Body of a two-jaw air gripper, 1,500 a year, 8 bar, to be light. Origin: centre of the mounting face; X along the jaws, Z up, mm.

Two steel jaws slide 2 along X on feet 12.1 wide and 5.95 high, soles at Z 19, necks 6.53, ends at ±28; each may take 15 N m sideways. A wedge rises from Z 19.3 to 29.7 on wings 4.42 wide, 14.6 across. Its 5 mm rod needs a pressed 9.54 bush, shoulder at Z 16.4, above a 5 x 8 x 2 seal. The oval piston, 25.7 x 15.7, must stop when its 10.2 dish reaches Z 12.7. A 3 mm cap, 28 square, closes the bottom inside the mounting face on M2.5 screws at ±7.4, ±11.4. Cover: 17.8 x 23 at Z 30.

Host: M4 or top-entry M3 on 35 x 22, M5 air, two 4 mm switches in front.

The body is both cylinder and jaw guide, so it needs a light metal with a hard skin: 7075-T6, milled from bar and hard anodised. A die would not pay at 1,500 a year.

The T-slot is 6.6 wide at the neck and 12.4 x 6 at the foot, and is lapped after coating to set the play. Under 15 N m, one lip takes about 1,500 N. The 7.8 mm wall outside it then sees some 60 MPa, counted beside the bolt pocket, where only 1.6 mm remains.

A 4.5 x 18 keyway crosses the slot for the wings. The bore is 26 x 16, with its roof at Z 15. A 9.6 mm boss hangs from the roof to Z 12.7; it holds the seal and stops the piston. An 11 mm opening through the lips lets seal and bush in from above.

The base is 44 long, enough for the bolt pattern. The head is 56 long to guide the jaws. A recess 3.1 deep keeps the cap inside the mounting face.

The part in FreeCAD (millimetres):

```python
"""Housing."""

import FreeCAD as App
import Part
from FreeCAD import Vector
from math import copysign, cos, radians, sin, sqrt, tan

WIDTH = 28
HEIGHT = 30
BASE_LENGTH = 44
HEAD_LENGTH = 56
HEAD_Z = 15  # underside of the overhanging head
CROWN_R = 75  # of the head's ends
CORNER_R = 0.4
BLEND_R = 0.4  # under the head, in the cap's recess and on the pockets' floors
EDGE_BREAK = 0.2
MOUTH_BREAK = 0.15
LEAD_IN = 0.3
SEAL_RAMP = 30  # angle of the lead-ins that a seal passes
RECESS_LENGTH = 28.4
RECESS_DEPTH = 3.1  # the cap and its screws stay inside the mounting face
SLOT_Z = 19
NECK_WIDTH = 6.6
FOOT_WIDTH = 12.4
FOOT_HEIGHT = 6
LIP_CHAMFER = 0.7  # clears the unground root of the jaw's neck
MOUNT_X, MOUNT_Y = 17.5, 11
POCKET_WIDTH = 6.4
POCKET_Z = 19
SEAT_D, SEAT_DEPTH = 5, 1.3  # H8, for standard 5 mm centring sleeves round M3 bolts, in the jaws and in the base
DOWEL_X, DOWEL_D = 18, 3  # H7, for ISO 8734 dowels, which locate the base when M4 screws come from below
DOWEL_DEPTH, DOWEL_DRILL, REAM_STOCK = 4.5, 5.5, 0.2
CROSS_Z = 14.4
CROSS_D = 6
CROSS_DEPTH = 8  # from front and back, with M4 between
SENSOR_X, SENSOR_Y = 3, -11.7
SENSOR_D = 4.1
SENSOR_MOUTH = 3.2
EYE_D, EYE_Z = 4.2, 18
EYE_DEPTH = 4.4  # to a flat floor
BORE_LENGTH, BORE_WIDTH = 26, 16
ROOF_Z = 15
BUSH_D = 9.5
BUSH_SINK = 0.1
BUSH_HEAD = 2.5
BUSH_SPIGOT = 1
BUSH_Z = SLOT_Z - BUSH_SINK - BUSH_HEAD
ROD_SEAL_D = 8
GLAND_MOUTH_D, GLAND_LEDGE, GLAND_WIDTH = 6.5, 0.5, 2.2
GLAND_Z = BUSH_Z - BUSH_SPIGOT - GLAND_WIDTH
GLAND_BOSS_D, GLAND_BOSS_Z = 9.6, GLAND_Z - GLAND_LEDGE
GLAND_ACCESS_D = 11  # through the slot's lips, under the cover
KEYWAY_WIDTH, KEYWAY_LENGTH, KEYWAY_R = 4.5, 18, 1.7
CORD = 1
CORD_SEAT_DEPTH = 0.75
GALLERY_SEAL_BORE = 2.5
GALLERY_SEAT_D = GALLERY_SEAL_BORE + 2 * CORD
PORT_X, PORT_Z = 12, 9.8  # M5 pneumatic ports
PORT_THREAD, PORT_DRILL = 5, 6.2  # depths
AIR_D = 1.5
GALLERY_X, GALLERY_Y = 11.5, -9.2
PLUG_X, PLUG_Z = -11.3, 14.8
PLUG_THREAD, PLUG_DRILL = 4, 5.4  # depths
ROOF_FEED_DEPTH = 12.5
FLOOR_FEED_D = 1.3
FLOOR_FEED_Z, FLOOR_FEED_RISE = 5.7, 30  # where it leaves the bore, and its angle
GREASE_X, GREASE_Z = 2.5, 23
GREASE_DRILL = 6.3  # depth; it opens into the keyway's end and spares its flanks
PURGE_Z, PURGE_THREAD = 22, 4.5  # M5 sealing air port in the back; the tap stops short of the keyway
CAP_SCREW_X, CAP_SCREW_Y = 7.4, 11.4
CAP_THREAD, CAP_DRILL = 6.4, 7.6  # depths
COVER_LENGTH, COVER_WIDTH, COVER_R = 17.8, 23, 3.4
COVER_HOLE = 4.4
COVER_THREAD, COVER_DRILL = 5.2, 6.2  # depths
M2_5, M3, M4, M5 = 2.5, 3, 4, 5
PITCH = {M2_5: 0.45, M3: 0.5, M4: 0.7, M5: 0.8}
DRILL_POINT = 140
MOUNT_HOLES = [(sx * MOUNT_X, sy * MOUNT_Y) for sx, sy in ((1, 1), (-1, 1), (-1, -1), (1, -1))]
CAP_SCREWS = [(sx * CAP_SCREW_X, sy * CAP_SCREW_Y) for sx, sy in ((1, 1), (-1, 1), (-1, -1), (1, -1))]
COVER_SCREWS = [(s * (COVER_LENGTH / 2 - COVER_R), s * (COVER_WIDTH / 2 - COVER_R)) for s in (-1, 1)]
DOWELS = [(s * DOWEL_X, 0) for s in (-1, 1)]
SENSORS = [(s * SENSOR_X, SENSOR_Y) for s in (-1, 1)]
GALLERIES = [(s * GALLERY_X, GALLERY_Y) for s in (-1, 1)]
GALLERY_TOPS = [PLUG_Z, PORT_Z]
CROSS_HOLES = [(s * MOUNT_X, CROSS_Z) for s in (-1, 1)]
PORTS = [(s * PORT_X, PORT_Z) for s in (-1, 1)]
EYES = [(s * SENSOR_X, EYE_Z) for s in (-1, 1)]
GREASE_PORTS = [(s * GREASE_X, GREASE_Z) for s in (-1, 1)]


def floor_feed():
    """The slanted drilling from the bore's wall up to the right gallery: its mouth, direction and depth."""
    centre = Vector((BORE_LENGTH - BORE_WIDTH) / 2, 0, FLOOR_FEED_Z)
    run = Vector(GALLERY_X, GALLERY_Y, FLOOR_FEED_Z) - centre
    length = run.Length
    run.normalize()
    rise = radians(FLOOR_FEED_RISE)
    way = run * cos(rise) + Vector(0, 0, sin(rise))
    return centre + run * (BORE_WIDTH / 2), way, (length - BORE_WIDTH / 2) / cos(rise)


# A place is a point on a face and the way into the material.


def below(z, places):
    """Places on a face that looks down."""
    return [(Vector(x, y, z), Vector(0, 0, 1)) for x, y in places]


def above(z, places):
    """Places on a face that looks up."""
    return [(Vector(x, y, z), Vector(0, 0, -1)) for x, y in places]


def front(places):
    return [(Vector(x, -WIDTH / 2, z), Vector(0, 1, 0)) for x, z in places]


def back(places):
    return [(Vector(-x, WIDTH / 2, z), Vector(0, -1, 0)) for x, z in places]


def point_length(d):
    return d / 2 / tan(radians(DRILL_POINT / 2))


def edges_at(piece, z, length=2 * HEAD_LENGTH, width=2 * WIDTH):
    """The edges centred at this height, within a rectangle about the origin."""
    found = []
    for edge in piece.Edges:
        c = edge.CenterOfMass
        if abs(c.z - z) < 0.01 and abs(c.x) < length / 2 + 0.01 and abs(c.y) < width / 2 + 0.01:
            found.append(edge)
    return found


def ramp_length(rise):
    return rise / tan(radians(SEAL_RAMP))


def counterbore(places, d, depth):
    return [Part.makeCylinder(d / 2, depth, point, way) for point, way in places]


def countersink(places, d, size):
    return [Part.makeCone(d / 2 + size, d / 2, size, point, way) for point, way in places]


def seal_ramp(places, d):
    return [Part.makeCone(d / 2 + LEAD_IN, d / 2, ramp_length(LEAD_IN), point, way) for point, way in places]


def drill(places, d, depth):
    tips = [Part.makeCone(d / 2, 0, point_length(d), point + way * depth, way) for point, way in places]
    return counterbore(places, d, depth) + tips


def tapped(places, d, thread, depth):
    return counterbore(places, d, thread) + drill(places, d - PITCH[d], depth)


def port(places, d, thread, depth):
    return tapped(places, d, thread, depth) + countersink(places, d, MOUTH_BREAK)


def sleeve_seat(places):
    return counterbore(places, SEAT_D, SEAT_DEPTH) + countersink(places, SEAT_D, MOUTH_BREAK)


def cut_all(piece, tools):
    for tool in tools:
        piece = piece.cut(tool)
    return piece.removeSplitter()


def oval(z, grow=0):
    """The bore's outline at this height, grown all round."""
    x, r = (BORE_LENGTH - BORE_WIDTH) / 2, BORE_WIDTH / 2 + grow
    return Part.Wire([
        Part.LineSegment(Vector(-x, -r, z), Vector(x, -r, z)).toShape(),
        Part.Arc(Vector(x, -r, z), Vector(x + r, 0, z), Vector(x, r, z)).toShape(),
        Part.LineSegment(Vector(x, r, z), Vector(-x, r, z)).toShape(),
        Part.Arc(Vector(-x, r, z), Vector(-x - r, 0, z), Vector(-x, -r, z)).toShape(),
    ])


def rounded_block(length, width, height, r, z=0):
    """A centred block with rounded upright edges."""
    block = Part.makeBox(length, width, height, Vector(-length / 2, -width / 2, z))
    return block.makeFillet(r, [e for e in block.Edges if e.BoundBox.ZLength > height / 2])


def head_block():
    x, y = HEAD_LENGTH / 2 - CROWN_R + sqrt(CROWN_R**2 - (WIDTH / 2) ** 2), WIDTH / 2
    outline = []
    for side in (-1, 1):
        start, end = Vector(side * x, -side * y, 0), Vector(side * x, side * y, 0)
        outline.append(Part.LineSegment(Vector(-side * x, -side * y, 0), start).toShape())
        outline.append(Part.Arc(start, Vector(side * HEAD_LENGTH / 2, 0, 0), end).toShape())
    block = Part.Face(Part.Wire(outline)).extrude(Vector(0, 0, HEIGHT))
    return block.makeFillet(CORNER_R, [e for e in block.Edges if e.BoundBox.ZLength > HEIGHT / 2])


def bolt_pocket(x, y):
    """A round-ended pocket about a mounting hole, which runs out through the nearer long face, flared so that it breaks the upright edges of its mouth."""
    r, neck, out = POCKET_WIDTH / 2, copysign(WIDTH / 2 - EDGE_BREAK, y), copysign(POCKET_WIDTH / 2, y)
    end = Part.Arc(Vector(x - r, y, POCKET_Z), Vector(x, y - out, POCKET_Z), Vector(x + r, y, POCKET_Z)).toShape()
    points = [(x + r, y), (x + r, neck), (x + 2 * r, neck + out), (x - 2 * r, neck + out), (x - r, neck), (x - r, y)]
    sides = Part.makePolygon([Vector(px, py, POCKET_Z) for px, py in points])
    pocket = Part.Face(Part.Wire([end] + sides.Edges)).extrude(Vector(0, 0, HEIGHT))
    return pocket.makeFillet(BLEND_R, edges_at(pocket, POCKET_Z))


housing = rounded_block(BASE_LENGTH, WIDTH, HEAD_Z, CORNER_R)
slab = Part.makeBox(2 * HEAD_LENGTH, 2 * WIDTH, HEIGHT - HEAD_Z, Vector(-HEAD_LENGTH, -WIDTH, HEAD_Z))
housing = housing.fuse(slab).removeSplitter()
housing = housing.makeFillet(BLEND_R, edges_at(housing, HEAD_Z, BASE_LENGTH, WIDTH))
housing = housing.common(head_block()).removeSplitter()

# Bolt pockets
housing = cut_all(housing, [bolt_pocket(x, y) for x, y in MOUNT_HOLES])
housing = housing.makeChamfer(EDGE_BREAK, edges_at(housing, HEIGHT))

# Keyway for the wedge's wings, and the way in for the rod's seal and bush
housing = housing.cut(rounded_block(KEYWAY_WIDTH, KEYWAY_LENGTH, HEIGHT, KEYWAY_R, SLOT_Z))
housing = housing.makeChamfer(LEAD_IN, edges_at(housing, HEIGHT, KEYWAY_WIDTH, KEYWAY_LENGTH))
housing = cut_all(housing, counterbore(above(HEIGHT, [(0, 0)]), GLAND_ACCESS_D, HEIGHT - SLOT_Z))

# T-slot
neck, foot, lip = NECK_WIDTH / 2, FOOT_WIDTH / 2, SLOT_Z + FOOT_HEIGHT
half = [(foot, SLOT_Z), (foot, lip), (neck + LIP_CHAMFER, lip), (neck, lip + LIP_CHAMFER), (neck, HEIGHT + 1)]
outline = half + [(-y, z) for y, z in half[::-1]]
slot = Part.makePolygon([Vector(-HEAD_LENGTH, y, z) for y, z in outline + outline[:1]])
housing = cut_all(housing, [Part.Face(slot).extrude(Vector(2 * HEAD_LENGTH, 0, 0))])

# Recess for the cap
recess = Part.makeBox(RECESS_LENGTH, 2 * WIDTH, 2 * RECESS_DEPTH, Vector(-RECESS_LENGTH / 2, -WIDTH, -RECESS_DEPTH))
recess = recess.makeFillet(BLEND_R, [e for e in recess.Edges if e.BoundBox.YLength > WIDTH])
housing = cut_all(housing, [recess] + tapped(below(RECESS_DEPTH, CAP_SCREWS), M2_5, CAP_THREAD, CAP_DRILL))

# Cylinder, with a lead-in for the seals of piston and cap
bore = Part.Face(oval(0)).extrude(Vector(0, 0, ROOF_Z))
lead_in = Part.makeLoft([oval(RECESS_DEPTH, LEAD_IN), oval(RECESS_DEPTH + ramp_length(LEAD_IN))], True, True)
housing = cut_all(housing, [bore, lead_in])

# Boss under the roof, with the seats of the rod's bush and seal
boss = Part.makeCylinder(GLAND_BOSS_D / 2, ROOF_Z - GLAND_BOSS_Z, Vector(0, 0, GLAND_BOSS_Z))
housing = housing.fuse(boss).removeSplitter()
place = above(SLOT_Z, [(0, 0)])
tools = counterbore(place, BUSH_D, SLOT_Z - BUSH_Z)
tools += seal_ramp(place, BUSH_D)
place = above(BUSH_Z, [(0, 0)])
tools += counterbore(place, ROD_SEAL_D, BUSH_Z - GLAND_Z)
tools += seal_ramp(place, ROD_SEAL_D)
tools += counterbore(place, GLAND_MOUTH_D, BUSH_Z - GLAND_BOSS_Z)
housing = cut_all(housing, tools)

# Mounting holes
places = below(0, MOUNT_HOLES)
tools = counterbore(places, M4, POCKET_Z)
tools += sleeve_seat(places)
places = below(0, DOWELS)
tools += drill(places, DOWEL_D - REAM_STOCK, DOWEL_DRILL)
tools += counterbore(places, DOWEL_D, DOWEL_DEPTH)
tools += countersink(places, DOWEL_D, LEAD_IN)
places = front(CROSS_HOLES) + back(CROSS_HOLES)
tools += counterbore(places, CROSS_D, CROSS_DEPTH)
tools += countersink(places, CROSS_D, MOUTH_BREAK)
tools += counterbore(back(CROSS_HOLES), M4, WIDTH)
housing = cut_all(housing, tools)

# Sensor slots
tools = drill(below(RECESS_DEPTH, SENSORS), SENSOR_D, EYE_Z - RECESS_DEPTH)
for x, y in SENSORS:
    tools.append(Part.makeBox(SENSOR_MOUTH, SENSOR_D, EYE_Z, Vector(x - SENSOR_MOUTH / 2, y - SENSOR_D, 0)))
tools += counterbore(front(EYES), EYE_D, EYE_DEPTH)
housing = cut_all(housing, tools)

# Working air ports
housing = cut_all(housing, port(front(PORTS), M5, PORT_THREAD, PORT_DRILL))

# Galleries from the base ports up through the working ports
for gallery, top in zip(GALLERIES, GALLERY_TOPS):
    place = below(RECESS_DEPTH, [gallery])
    tools = drill(place, AIR_D, top - RECESS_DEPTH)
    tools += counterbore(place, GALLERY_SEAT_D, CORD_SEAT_DEPTH)
    housing = cut_all(housing, tools)

# Plugged cross drilling from the left gallery to the roof of the bore
place = front([(PLUG_X, PLUG_Z)])
housing = cut_all(housing, port(place, M2_5, PLUG_THREAD, PLUG_DRILL) + drill(place, AIR_D, ROOF_FEED_DEPTH))

# Slanted drilling from under the piston to the right gallery
mouth, way, depth = floor_feed()
housing = cut_all(housing, drill([(mouth - way * FLOOR_FEED_D, way)], FLOOR_FEED_D, depth + FLOOR_FEED_D))

# Grease ports into the wedge's room
housing = cut_all(housing, port(front(GREASE_PORTS), M3, PLUG_THREAD, GREASE_DRILL))

# Sealing air port
housing = cut_all(housing, port(back([(0, PURGE_Z)]), M5, PURGE_THREAD, PORT_DRILL))

# Cover screws; their heads reach below the thin cover
places = above(HEIGHT, COVER_SCREWS)
tools = tapped(places, M2_5, COVER_THREAD, COVER_DRILL)
tools += countersink(places, M2_5, (COVER_HOLE - M2_5) / 2)
housing = cut_all(housing, tools)

result = housing
Part.show(result)
```
